The outermost of three concentric shafts in a robot's forearm takes a motor gear's torque forward to a reducer.

Levels are forward from the rear face of the inner bearing:

- Inner bearing 6808 (52 mm outside, 7 wide), pressed in at 0 to 7. It carries the next shaft, 42 mm thick, which passes right through.
- Gear hub, 60 mm bore, −16 to 32, pressed on and keyed. It must not pinch the inner bearing.
- A 1 mm shim, then bearing 6012 (60 mm bore) at 33 to 51, pressed on.
- Lip seal for 62 mm, at 637 to 647.
- Reducer bore 60.04 mm, 681 to 721, a sliding fit with a 12 x 6 key.

Torque is 20 N m, and 66 N m at the motor's full current, at 2,000 rpm. The shop's lathe takes 300 mm; longer work is milled and ground. 300 a year.

The shaft is 719 mm long, far beyond the lathe, so it starts as sawn drawn tube that is already near its size: 64 mm outside, 46 inside. The bore leaves 2 mm round the inner shaft. Torsion hardly matters: 66 N m gives 2 MPa in the tube.

Only the ends are worked. Both are milled and ground to 60 mm journals. The 6012 bearing wants a shoulder of about 66 mm, since its corner is rounded by 1.1 mm or more, and the tube gives only 64. So the shoulder is at 54, and a loose steel ring, 60.1 mm inside, 67 outside and 3 thick, goes between it and the bearing. The ring is a piece of its own, asked of the shim's designer, with its bore chamfered by 0.5 mm to clear the shoulder's corner.

The seal's track is ground to 61.9 mm. From 62 mm tube that would take off only 0.05 mm a side, less than drawn tube varies in size and straightness, so drawn skin could be left under the lip and let grease past. From 64 mm it takes off 1.05 mm a side. Behind the track the tube keeps its drawn skin, which is too thick and rough for the lip to cross. The forearm's designer is therefore asked to have the seal put on over the shaft's front end, before the key there. The open key seat and the square front edge of the track, 0.9 mm high, could cut the lip, so it goes on over a thin greased sleeve that covers both and is then drawn off.

The rear end is bored for the 6808. Round that seat the journal is ground 0.1 mm under size for 16 mm, so the gear grips only beyond it and doesn't squeeze the bearing.

Each end has a seat for a low 12 x 6 key, 22 mm long. The rear one starts ahead of the bearing seat, and leaves 2.9 mm of wall over the bore. The steel is 42CrMo4.

The model, in OpenSCAD:

```openscad
// J4 shaft. z runs forward; the rear face of the inner bearing, level 0 in the brief, is at z = 245.

$fn = 192;
eps = 0.01;

KEY = [12, 6, 2.2];  // width, height, depth of the seat in the hub
SEAT_OVER = 0.012;  // journals are k6: bearings and gears are pressed on
DRILL_POINT = 0.3;  // of the diameter, at 118 degrees
FOREARM_SEAT = 308;
WHEEL_LEVEL = 229;
SHAFT_D = 60;  // journals
SHAFT_STOCK = [64, 46];  // outside, hollow
FOREARM_LENGTH = 648;
FOREARM_SPIGOT = 30;
BULKHEAD = 584;
J4_SEAT = FOREARM_SEAT + FOREARM_LENGTH;
BEARING_6808 = [40, 52, 7];  // inside, outside, width
BEARING_6012 = [60, 95, 18];
PRESS_SEAT = BEARING_6808[1] - 0.02;  // N7
SHAFT_BEARING_LEVEL = FOREARM_SEAT - FOREARM_SPIGOT;
SHAFT_ENDS = [WHEEL_LEVEL + 16, J4_SEAT + 8];
SHOULDER_RING = [60.1, 67, 3];  // inside, outside, thickness: loose, between the 6012 bearing and a shoulder that is too low for it
SHAFT_SHOULDERS = [SHAFT_BEARING_LEVEL + BEARING_6012[2] + SHOULDER_RING[2], J4_SEAT - 32];
SHAFT_KEY = 22;
KEY_INSET = 9.5;  // no key seat lies over a bearing seat

SHAFT_LEAD_IN = [0.3, 1];  // ground: depth, length
SEAT_SHOULDER = 1;  // between a bearing's seat and the drill's cone; it touches the outer ring only
SEAT_RELIEF = [0.05, 16];  // depth, length: round a bearing's seat the journal is clear of its gear, whose grip would pinch the bearing
SEAL_TRACK = [61.9, FOREARM_SEAT + BULKHEAD - 20, SHAFT_SHOULDERS[1]];  // ground well below the drawn skin: diameter, start, end

rear = SHAFT_ENDS[0];
front = SHAFT_ENDS[1];
stock = SHAFT_STOCK[0];
hollow = SHAFT_STOCK[1];
r = (SHAFT_D + SEAT_OVER) / 2;

module shaft_profile() {
    a = SHAFT_SHOULDERS[0];
    b = SHAFT_SHOULDERS[1];
    polygon([
        [hollow / 2, rear],
        [r - SHAFT_LEAD_IN[0], rear],
        [r, rear + SHAFT_LEAD_IN[1]],
        [r, a],
        [stock / 2, a],
        [stock / 2, b],
        [r, b],
        [r, front - SHAFT_LEAD_IN[1]],
        [r - SHAFT_LEAD_IN[0], front],
        [hollow / 2, front]
    ]);
}

// The seat of the bearing that the rear end carries, with the drill's cone.
module bearing_seat_profile() {
    drilled = BEARING_6808[1] - 2 * SEAT_SHOULDER;
    floor_level = rear + BEARING_6808[2];
    polygon([
        [0, rear - eps],
        [PRESS_SEAT / 2, rear - eps],
        [PRESS_SEAT / 2, floor_level],
        [drilled / 2, floor_level],
        [0, floor_level + DRILL_POINT * drilled]
    ]);
}

// Clears everything outside a diameter, from start to end.
module ground_profile(d, start, end) {
    translate([d / 2, start])
        square([stock / 2 + 1 - d / 2, end - start]);
}

// The seat of a parallel key on the +x side of the shaft.
module key_seat(middle) {
    key_floor = SHAFT_D / 2 + KEY[2] - 0.3 - KEY[1];
    translate([key_floor, 0, middle])
        rotate([90, 0, 90])
            linear_extrude(height = KEY[1])
                hull()
                    for (side = [-1, 1])
                        translate([0, side * (SHAFT_KEY - KEY[0]) / 2])
                            circle(d = KEY[0]);
}

module drive_shaft() {
    inset = SHAFT_KEY / 2 + KEY_INSET;
    difference() {
        rotate_extrude()
            difference() {
                shaft_profile();
                bearing_seat_profile();
                ground_profile(2 * (r - SEAT_RELIEF[0]), rear - eps, rear + SEAT_RELIEF[1]);
                ground_profile(SEAL_TRACK[0], SEAL_TRACK[1], SEAL_TRACK[2] + eps);
            }
        for (middle = [rear + inset, front - inset])
            key_seat(middle);
    }
}

drive_shaft();
```
